- One of two opposed pistons that turn a valve drive's pinion. Air pushes them apart, springs push them back. 6,000 a year.
- Datum: pinion axis, valve shut, outward along the 83 mm bore.
- Pinion: module 2, 14 teeth, 20°, shift +0.3, 30 mm wide. With the valve shut, a gap between two of its teeth faces each rack squarely. A quarter turn is 22 mm of travel, with 1.2 mm more at either end.
- Seal: O-ring 77 x 3.5. Guides: split band 82.9 x 79.7 x 4, and a pad behind the teeth, 38 mm from the bore's axis, with two 4 mm pegs 16 mm apart.
- Six spring cartridges, 23.2 mm outside, on a 24 mm radius with one straight behind the rack, start at 34 mm and push with 1.0 to 1.9 kN in all.
- The opposite piston's crown is at -30 mm. Beyond 74 mm the room narrows to 80 mm across.
- Air reaches 8 bar, or 4.3 kN. With the valve jammed shut, the teeth take 3.3 kN.

Cut from bar, this shape would start at about 1.1 kg and end mostly as chips. At 6,000 a year a die pays, so it is die-cast in A380, with about 0.5 mm of stock where rim and teeth are cut.

- **Rack.** It ends at -27.3 mm, 2.7 mm short of the opposite crown. Both pistons can then go 1.2 mm past shut without touching.
- **Ribs.** The teeth pull 14 mm off the axis: 3.3 kN × 14 mm = 46 N m. Three ribs, up to 6 mm thick, carry this from rack to crown.
- **Spring pockets.** Separate pockets would leave webs of 0.5 mm at most, too thin to cast, so all six join into one ring. The crown is 4 mm thick under them.
- **Rim.** At 82.4 mm it stays inside the band, so metal does not rub. The seal groove's 77 mm root squeezes the O-ring by 14%.
- **Skirt.** It is 78 mm across, because it enters the 80 mm room when the piston passes open.

The model, in CadQuery:

```python
"""Piston."""

from math import cos, pi, radians, tan
import cadquery as cq

PLAY = 0.1  # comes off the shaft
DIE_STOCK = 0.5
BORE = 83
MODULE, TEETH, SHIFT, BACKLASH, FACE = 2, 14, 0.3, 0.1, 30
PITCH_R = MODULE * TEETH / 2
RACK_LINE = PITCH_R + SHIFT * MODULE
RACK_GAPS = [(k + 0.5) * pi * MODULE for k in range(-5, 2)]
RACK_END, RACK_FLAT, SHOE = -27.3, 14, 38  # the racks' ends leave room for 5 degrees past shut
RIB_T, RIB_STEP, RIB = 6, 11.3, [(-37, 27), (-22, 2), (-18, 2), (-18, 12.5), (-13.5, 12.5), (-6, 19), (11.5, 27)]  # gussets from rack to crown: x, z
CROWN, HEAD_END, SKIRT_END, PISTON_D, SKIRT_D = 30, 44.5, 52, 82.4, 78
PISTON_SEAL_Z, PISTON_GROOVE = 34, (77, 4.4)
BAND_Z, BAND_W, BAND_T = 40.3, 4, 1.6
RACK_PAD_Z = -12
PEG_D = 4
PEG_H = 2.5
PEG_STEP = 16
SPRINGS = 6
SPRING_R = 24
SPRING_D = 23.2
POCKET_H = 3
SPRING_ROOM_R, POCKET_GAP = (36.3, 37), 10
SPRING_Z = CROWN + 4


def turned(*outline):
    """A solid of revolution about z, from (radius, z) corners."""
    return cq.Workplane("XZ").polyline(outline).close().revolve(360, (0, 0, 0), (0, 1, 0))


def ring(outside, inside, height, z=0):
    return turned((inside / 2, z), (outside / 2, z), (outside / 2, z + height), (inside / 2, z + height))


def groove(z, root, width):
    return ring(root + 12, root, width, z - width / 2)


def across(outline):
    """A prism along y, from (x, z) corners, FACE to either side."""
    return cq.Workplane("XZ", origin=(0, FACE, 0)).polyline(outline).close().extrude(2 * FACE)


def spring_pockets(body, z):
    """The pockets' floors lie at z, and they open upwards."""
    r, height, slant = SPRING_D / 2 + 0.15, POCKET_H + 1, 0.4
    inner, outer = [SPRING_R * cos(pi / SPRINGS) + s * POCKET_GAP / 2 for s in (-1, 1)]
    pocket = turned((0, 0), (r, 0), (r + slant, height), (0, height)).edges("<Z").fillet(0.5)
    gap = turned((inner, 0), (outer, 0), (outer + slant, height), (inner - slant, height)).edges("<Z").fillet(0.5)
    body = body.cut(gap.translate((0, 0, z)))
    for k in range(SPRINGS):
        body = body.cut(pocket.translate((SPRING_R, 0, z)).rotate((0, 0, 0), (0, 0, 1), k * 360 / SPRINGS))
    return body


def rack_gaps(stock=0):
    flank, roots = tan(radians(20)), stock - RACK_LINE - 1.25 * MODULE
    half = (pi * MODULE / 2 + BACKLASH) / 2 - stock
    side = [(x, half + (x + RACK_LINE) * flank) for x in (1.5 * MODULE - RACK_LINE, roots)]
    outline = [*side, *[(x, -z) for x, z in reversed(side)], side[0]]
    gaps = cq.Sketch().push([(0, z) for z in RACK_GAPS]).polygon(outline)
    return cq.Workplane("XZ", origin=(0, FACE, 0)).placeSketch(gaps).extrude(2 * FACE)


def gussets():
    back, front = RIB[0][0], RIB[-1][0]
    side = [(back, RIB_T / 2 - 0.5), (-19, RIB_T / 2), (front, RIB_T / 2 - 0.7)]
    outline = [*[(x, -y) for x, y in side], *reversed(side), (back, -side[0][1])]
    ribs = cq.Sketch().push([(0, s * RIB_STEP) for s in (-1, 0, 1)]).polygon(outline)
    return (
        cq.Workplane("XY", origin=(0, 0, CROWN))
        .placeSketch(ribs)
        .extrude(-CROWN, taper=1.2)
        .intersect(across([*RIB, (front, CROWN), (back, CROWN)]))
    )


def piston_casting():
    rim, floor, face = PISTON_D / 2 + DIE_STOCK, SPRING_Z + POCKET_H, MODULE - RACK_LINE + 0.8
    head = (
        cq.Sketch()
        .polygon([(0, CROWN), (rim - 0.2, CROWN), (rim + 0.1, HEAD_END), (SKIRT_D / 2, HEAD_END), (SKIRT_D / 2 - 0.2, SKIRT_END),
                  (SPRING_ROOM_R[1], SKIRT_END), (SPRING_ROOM_R[0], floor), (0, floor), (0, CROWN)])
        .vertices(cq.selectors.NearestToPointSelector((SPRING_ROOM_R[0], floor, 0)))
        .fillet(0.8)
    )
    casting = cq.Workplane("XZ").placeSketch(head).revolve(360, (0, 0, 0), (0, 1, 0))
    casting = spring_pockets(casting, SPRING_Z)

    # rack, web and shoe
    side = [(face, FACE / 2 - 0.5), (-23, FACE / 2 - 0.5), (-23, 2.3), (-33.5, 2.3), (-33.5, 9), (-SHOE - 0.9, 9)]
    beam = (
        cq.Sketch()
        .polygon([*side, *[(x, -y) for x, y in reversed(side)], side[0]])
        .vertices()
        .fillet(1.5)
    )
    casting = casting.union(
        cq.Workplane("XY", origin=(0, 0, CROWN)).placeSketch(beam).extrude(RACK_END - CROWN, taper=0.6)
    )
    casting = casting.cut(rack_gaps(DIE_STOCK))

    # thins the rack beyond its teeth
    casting = casting.cut(
        across([(-11, RACK_FLAT - 0.5), (-11, CROWN - 1), (-16.5, CROWN - 2.5), (-16.5, RACK_FLAT + 1.5)])
    )
    return casting.union(gussets())


def band_groove(d):
    return d - PLAY - 2 * BAND_T, BAND_W + 0.2


rack_ends = (
    cq.Workplane("XY", origin=(0, 0, RACK_END))
    .pushPoints([(MODULE - RACK_LINE + 1, 0), (-SHOE - 1, 0)])
    .box(2, FACE, RACK_FLAT - RACK_END, centered=(True, True, False))
)
peg_holes = (
    cq.Workplane("YZ", origin=(-SHOE, 0, 0))
    .pushPoints([(0, RACK_PAD_Z + s * PEG_STEP / 2) for s in (-1, 1)])
    .circle((PEG_D + 0.2) / 2)
    .extrude(PEG_H + 0.5)
)

piston = (
    piston_casting()
    .cut(ring(BORE + 5, PISTON_D, HEAD_END - CROWN, CROWN))
    .cut(groove(PISTON_SEAL_Z, *PISTON_GROOVE))
    .cut(groove(BAND_Z, *band_groove(BORE)))
    .cut(rack_ends)
    .cut(rack_gaps())
    .cut(peg_holes)
)

result = piston
```
